Heights here count from the seat inside the turning burr, which the shaft must hold from below.

The shaft drives a pepper mill's burr from its head. These parts sit along it:

- the burr: a 5.1 mm square bore from 0 to 11.5 mm, widening 0.3° a side upwards; below 0, a recess 10 mm across, widening to 15 mm, 3.1 mm deep
- a guide bush: 5.1 mm square bore, 18.3 to 26.1 mm
- the drive plate: 5.1 mm square hole, 107.8 to 110.3 mm
- a round 5.2 mm guide hole, 140.9 to 142.7 mm
- a knob with an M5 × 0.8 thread, seated at 143.5 mm, tapped 11 mm deep

All square corners have 0.3 mm radii. To set the grind, the shaft rises 0.8 mm and drops 1.6 mm from this position, and at least 4 threads must stay engaged. The torque is 2 N m from plate to burr; a spring pulls with 15 N. The burr must never come loose. Dry pepper touches the shaft. Yearly need: 20,000.

Three of the holes are square, so drawn 5 mm square bar gives the driving faces without machining. I take aluminium 6061-T6: at 2 N m the shear stress is 2000 / (0.208 × 5³) = 77 MPa, about half of its shear yield. It is also soft enough to rivet cold.

The lower end is riveted over in the burr's recess, into a head 7.6 mm across and 1.8 mm high. This also swells the square tight in the burr's bore, which removes the play there.

The square stops at 136.5 mm. Raised by 0.8 mm, it is still 3.6 mm below the round guide hole, which it couldn't enter. A 2 mm relief, 3.8 mm across, lets the thread run out.

The M5 thread is 13 mm long and ends at 151.5 mm. With the shaft fully down, 6.4 mm stands above the knob's seat. Less the lead-ins, that leaves over 6 threads engaged.

The part in OpenSCAD (millimetres):

```openscad
// Shaft.

$fn = 96;

RIM = 1.2; // black edge at the foot of the mill's head
BASE_H = 50;
BODY_H = 62.5;
HEAD_H = 46.5;
SQUARE = 5;
CORNER = 0.3;
THREAD = 5;
THREAD_L = 13;
ENGAGED = 8;
RELIEF_D = 3.8;
RELIEF_W = 2;
LEAD_IN = 0.6;
UPSET_R = 3.8;
UPSET_H = 1.8;
BURR_Z = 15;
RECESS_H = 2.5;
FINE = 0.8;
BODY_TOP = BASE_H + BODY_H;
HEAD_TOP = BODY_TOP + RIM + HEAD_H;
ROTOR_Z = BURR_Z - FINE;
SHAFT_Z = ROTOR_Z + RECESS_H;
SHAFT_L = HEAD_TOP + ENGAGED - SHAFT_Z;
SQUARE_L = SHAFT_L - THREAD_L - RELIEF_W;
eps = 0.01;

// cylinder with its top edge chamfered
module chamfered_cylinder(r, h) {
    rotate_extrude()
        polygon([[0, 0], [r, 0], [r, h - LEAD_IN], [r - LEAD_IN, h], [0, h]]);
}

module shaft() {
    translate([0, 0, -eps])
        linear_extrude(SQUARE_L + eps)
            offset(r = CORNER)
                square(SQUARE - 2 * CORNER, center = true);

    // thread and its relief
    translate([0, 0, SQUARE_L - eps])
        cylinder(d = RELIEF_D, h = RELIEF_W + 2 * eps);
    translate([0, 0, SQUARE_L + RELIEF_W])
        chamfered_cylinder(THREAD / 2, THREAD_L);

    // riveting this head swells the square tight in the inner burr
    mirror([0, 0, 1])
        chamfered_cylinder(UPSET_R, UPSET_H);
}

shaft();
```
